The neck of a desk robot turns on a hollow upright spindle, and this wheel drives it: 170 degrees each way at 90 degrees/s, with 0.5 N m rated and 1.6 N m at peak. Take the spindle's lower end face as the datum. There the spindle is 30 mm outside and 22 mm inside, with four M2 threads, 5 mm deep, on a 26 mm circle, and it ends 5 mm below the lower bearing, whose inner ring is 34 mm across its face. The wheel must keep the spindle from lifting out, with 0.3 mm of end play. An aluminium pinion with 28 teeth, module 1, 20 degrees, stands 42 mm from the axis, and its face runs from 4.5 mm below the datum to 2 mm above. Four leads with small plugs pass up the middle. Nothing may reach beyond 33 mm from the axis. The joint should run quietly without oil, indoors. Yearly need: 30.

The centre distance gives 56 teeth, and their tip radius of 29 mm stays inside the 33 mm allowed. I make the wheel in acetal, turned and then hobbed, because it runs dry and quietly on aluminium. At 1.6 N m the tooth force is 1.6 / 0.028 = 57 N. On 6 mm of face with a form factor of 0.41 that is 23 MPa, which acetal stands for a short peak.

A 30 mm recess takes the spindle's end and centres the wheel. Below it is a 4 mm web, clamped to the spindle's end face by four M2 screws on a 26 mm circle. At the peak each screw's share is about 31 N. The web's bore is 20 mm, which lets the leads and their plugs through.

Above the teeth a nose 34 mm across rises to 4.7 mm over the spindle's end. The bearing is at 5 mm, so this leaves the 0.3 mm of end play and stops the spindle from lifting out.

The part in FreeCAD (millimetres):

```python
"""Rotate wheel. Its underside lies on z = 0, so the spindle's lower end face, the datum, is at z = 4."""

import math
import FreeCAD as App
import Part
from FreeCAD import Vector

PLATE_T = 3
MODULE, PRESSURE_ANGLE, BACKLASH, GEAR_W = 1, 20, 0.1, 6
ROTATE_TEETH = 56
DECK_PLATE_Z = 225
DECK_PLATE_TOP = DECK_PLATE_Z + PLATE_T
SERVO_H = 23
HORN_T = 3
PINION_RECESS = 1
SERVO_PLATE_T = 2
ROTATE_SERVO_Z = DECK_PLATE_Z - SERVO_PLATE_T
ROTATE_BEARING = (30, 42, 7)
ROTATE_HOUSING = dict(bearing=ROTATE_BEARING, length=27, body=48, flange=63, flange_t=6, spigot=45, spigot_h=3, bore=39, pcd=55, screw=3, count=4, first=45)
ROTATE_STEP = 33
WHEEL_PCD = 26
ROTATE_GEAR_Z = ROTATE_SERVO_Z - SERVO_H - HORN_T - GEAR_W + PINION_RECESS
WHEEL_BORE = 20
WHEEL_WEB = 4
END_PLAY = 0.3
CLEAR = {2: 2.4, 2.2: 2.6, 2.5: 2.9, 3: 3.4, 4: 4.5}  # ISO 273, medium
BREAK = 0.3
BIG = 500


def ring_of(d, count, first=0, at=(0, 0)):
    """Places on a pitch circle."""
    turns = [math.radians(first + 360 * k / count) for k in range(count)]
    return [(at[0] + d / 2 * math.cos(t), at[1] + d / 2 * math.sin(t)) for t in turns]


WHEEL_SCREWS = ring_of(WHEEL_PCD, 4, 45)


def pegs(z, places, d, length):
    """Round bosses from a level upwards."""
    return [Part.makeCylinder(d / 2, length, Vector(x, y, z)) for x, y in places]


def gear_outline(count):
    """Involute teeth, one of them on +x."""
    angle, pitch = math.radians(PRESSURE_ANGLE), MODULE * count / 2
    base, root, tip = pitch * math.cos(angle), pitch - 1.25 * MODULE, pitch + MODULE
    foot = max(base, pitch - 0.9 * MODULE)

    def flank(r, tooth, side, more=0.0):
        roll = math.acos(min(base / r, 1))
        half = (math.pi * MODULE / 2 - BACKLASH) / (2 * pitch) + math.tan(angle) - angle - math.tan(roll) + roll + more / r
        turn = 2 * math.pi * tooth / count + side * half
        return Vector(r * math.cos(turn), r * math.sin(turn), 0)

    flare = 0.2 * MODULE  # the hob's corner leaves a fillet at the root
    edges = []
    for k in range(count):
        turn = 2 * math.pi * k / count
        crest = Vector(tip * math.cos(turn), tip * math.sin(turn), 0)
        edges += [
            Part.LineSegment(flank(root, k, -1, flare), flank(foot, k, -1)).toShape(),
            Part.Arc(*(flank(r, k, -1) for r in (foot, pitch, tip))).toShape(),
            Part.Arc(flank(tip, k, -1), crest, flank(tip, k, 1)).toShape(),
            Part.Arc(*(flank(r, k, 1) for r in (tip, pitch, foot))).toShape(),
            Part.LineSegment(flank(foot, k, 1), flank(root, k, 1, flare)).toShape(),
            Part.LineSegment(flank(root, k, 1, flare), flank(root, (k + 1) % count, -1, flare)).toShape(),
        ]
    return Part.Face(Part.Wire(edges))


ROTATE_NOSE = DECK_PLATE_TOP - ROTATE_HOUSING["length"] - END_PLAY - ROTATE_GEAR_Z

wheel = gear_outline(ROTATE_TEETH).extrude(Vector(0, 0, GEAR_W))
wheel = wheel.fuse(pegs(0, [(0, 0)], ROTATE_STEP + 1, ROTATE_NOSE)).removeSplitter()  # the nose keeps the spindle in its bearings
wheel = wheel.cut(pegs(WHEEL_WEB, [(0, 0)], ROTATE_BEARING[0], BIG))
rim = [
    e for e in wheel.Edges
    if isinstance(e.Curve, Part.Circle)
    and abs(e.Curve.Radius - ROTATE_BEARING[0] / 2) < 1e-4
    and abs(e.CenterOfMass.z - ROTATE_NOSE) < 1e-4
]
wheel = wheel.makeChamfer(BREAK, rim)
wheel = wheel.cut(pegs(0, [(0, 0)], WHEEL_BORE, BIG))
wheel = wheel.cut(pegs(0, WHEEL_SCREWS, CLEAR[2], WHEEL_WEB))

result = wheel
Part.show(result)
```
